A pair of angular-contact bearings, 22 across, locates the screw of a small lift. They sit in an aluminium block and stand 0.1 mm proud of its top. Please design what keeps them down.

From the screw's axis: M4 threads, 10 deep, at x ±20. The block's top reaches 38 to each side, 19 forward and 35 back. The outer ring measures 14 inside and 22 outside. On the inner ring sits a lock nut that turns with the screw; it is 16.5 over its rounded corners. A 20 mm coupling turns 8 mm above the block. When the lift pushes down, the screw pushes up with 70 N at most; all larger forces go into the block. We make 120 lifts a year.

It has to press on the outer ring and miss the nut. A hole of 18 does both: it clears the nut's corners by 0.75 mm and leaves a 2 mm wide band on the ring.

A flat plate is enough, laser-cut from 2 mm galvanised sheet and tumbled. It is 52 x 30 with round corners, and two M4 button screws hold it. With their heads it stands 4.3 above the block, under the coupling.

The 0.1 mm by which the bearings stand proud becomes clamping force. From ring to screw the plate bends over 9 mm. Its weakest section lies across the hole: (30 - 18) x 2² / 6 = 8 mm³. At 200 MPa that presses with 8 x 200 / 9 = 178 N a side, together five times the 70 N of thrust. The full 0.1 mm brings it near its yield, so it may take a slight set when first tightened and still grip.

CAD program (CadQuery, mm):

```python
"""Bearing retainer."""

import cadquery as cq

CLEAR = {3: 3.4, 4: 4.5, 5: 5.5, 6: 6.6, 8: 9}
RETAINER_HOLES = [(-20, 0), (20, 0)]


result = (
    cq.Workplane("XY")
    .rect(52, 30)
    .extrude(2)
    .edges("|Z")
    .fillet(8)
    .cut(cq.Workplane("XY").circle(18 / 2).extrude(2))
    .cut(cq.Workplane("XY").pushPoints(RETAINER_HOLES).circle(CLEAR[4] / 2).extrude(2))
)
```
